This hollow shaft takes a robot's roll drive from a belt pulley to a reducer, with two more shafts spinning inside it. All positions run forward from its rear end. Outside, a keyed pulley of 55 mm bore covers 0 to 30 mm, a 55 mm ball bearing 30 to 43, and lip seals for 55 mm run at 47 to 55, 402 to 410 and 1,034 to 1,042. The reducer's splined bore, module 0.6 with 88 teeth, spans 1,054 to 1,099. Inside, ball bearings of 47 mm outside and 7 wide start at 0, 507 and 997, and a 47 mm lip seal closes the nose. The peak is 29 N m, top speed 3,200 rpm, and the inner shafts weigh 5.4 kg per metre. We need 1,500 a year.

Torque is no issue: 29 N m makes 4 MPa at the thinnest ring. Whirling could be. A 55/47 tube, held over 1.04 m and loaded with the inner shafts, whirls at about 5,700 rpm, well above 3,200.

So I saw the shaft, 1,092 mm long, from bought C45 tube with a honed bore, in which the inner bearings slide. It is ground all along. The rear 30 mm is 54.98, so the ball bearing passes over it to its press seat.

The wall is only 4 mm. I sink the 5 mm key just 2 mm deep, which leaves 2 mm beneath, and let the hub's keyway stand higher instead. The keyseat starts 8.5 mm from the end, clear of the first inner bearing.

Only the 32 mm spline is induction hardened, where no inner bearing sits; heat elsewhere would spoil the bore. The seal tracks are hard chromed instead. The spline's tips measure 54 mm, and a ramp behind them leads the seals up to 55.

The model, in CadQuery:

```python
"""Roll shaft. z = 0 lies at its rear end, and forward is -z: the nose ends at z = -1092."""

import math
import cadquery as cq

SNUG = 0.012  # mean interference of a bearing ring
BOND = 0.04  # room for retaining compound, on the diameter
KEY_WIDE, KEY_DEEP = 5, 3  # DIN 6885 width, depth in the shaft


def polar(radius, angle):
    return radius * math.cos(math.radians(angle)), radius * math.sin(math.radians(angle))


def flank(module, teeth, backlash):
    """Radius and half the tooth's angle, from root to tip of a 20 degree involute."""
    pitch = module * teeth / 2
    base, involute = pitch * math.cos(math.radians(20)), lambda a: math.tan(a) - a
    half = (math.pi * module / 2 - backlash) / (2 * pitch) + involute(math.radians(20))
    return [(r, half - involute(math.acos(min(1, base / r)))) for r in (pitch + module * f for f in (-1.25, 0, 1))]


SPLINE_MODULE, SPLINE_PLAY = 0.6, 0.02  # involute splines at the wrist shafts' front ends


def toothed(sketch, module, teeth, backlash):
    """Draws a spline's section, with a tooth on +x."""
    side = [(r, math.degrees(a)) for r, a in flank(module, teeth, backlash)]
    for k in range(teeth):
        rising = [polar(r, 360 * k / teeth - a) for r, a in side]
        falling = [polar(r, 360 * k / teeth + a) for r, a in side[::-1]]
        sketch = sketch.lineTo(*rising[0]) if k else sketch.moveTo(*rising[0])
        sketch = sketch.threePointArc(*rising[1:]).lineTo(*falling[0]).threePointArc(*falling[1:])
    return sketch.close()


def tip(module, teeth):
    return module * (teeth + 2) / 2


TEETH = 88
PULLEY_WIDE = 22
BELT_FRONT = 222
CASE_FLOOR = 214
BORE, SIZE, FRONT, LIFT = 47 + BOND, 55, -848, 1
SLIP, SPLINE_LONG, SPLINE_NECK, SHAFT_LEAD = 0.02, 32, 7, 0.5
KEY_LONG, PULLEY_KEY = 18, 25

shaft_rear = BELT_FRONT + PULLEY_WIDE
shaft_long = shaft_rear - FRONT
bearing = CASE_FLOOR - shaft_rear

# The ground lengths' diameters
front, rear = SIZE + SNUG, SIZE - SLIP

# Spline, neck and a ramp that leads the seals on
crest = tip(SPLINE_MODULE, TEETH)
neck = SPLINE_MODULE * (TEETH - 2.5) - 0.1
start = SPLINE_LONG - shaft_long
end = start + SPLINE_NECK

profile = [
    (BORE / 2, -shaft_long + SHAFT_LEAD),
    (BORE / 2 + SHAFT_LEAD, -shaft_long),
    (crest - 1.5, -shaft_long),
    (crest, -shaft_long + 1.5),
    (crest, start - 4),
    (neck / 2, start),
    (neck / 2, end),
    (front / 2, end + 2 * (front - neck)),
    (front / 2, bearing),
    (rear / 2, bearing),
    (rear / 2, -SHAFT_LEAD - (rear - SIZE) / 2),
    (SIZE / 2 - SHAFT_LEAD, 0),
    (BORE / 2 + SHAFT_LEAD, 0),
    (BORE / 2, -SHAFT_LEAD),
]
shaft = cq.Workplane("XZ").polyline(profile).close().revolve(360, (0, 0, 0), (0, 1, 0))

# Cuts the gaps into a turned blank
blank = cq.Workplane("XY", origin=(0, 0, -shaft_long)).circle(SPLINE_MODULE * (TEETH + 4) / 2)
gaps = toothed(blank, SPLINE_MODULE, TEETH, SPLINE_PLAY).extrude(SPLINE_LONG)
shaft = shaft.cut(gaps)

# The pulley's keyseat; its depth counts from the lifted diameter
keyseat = (
    cq.Workplane("YZ", origin=(SIZE / 2 + LIFT - KEY_DEEP, 0, KEY_LONG / 2 - PULLEY_KEY - 1.5))
    .slot2D(KEY_LONG, KEY_WIDE, 90)
    .extrude(KEY_DEEP + 1)
)
result = shaft.cut(keyseat)
```
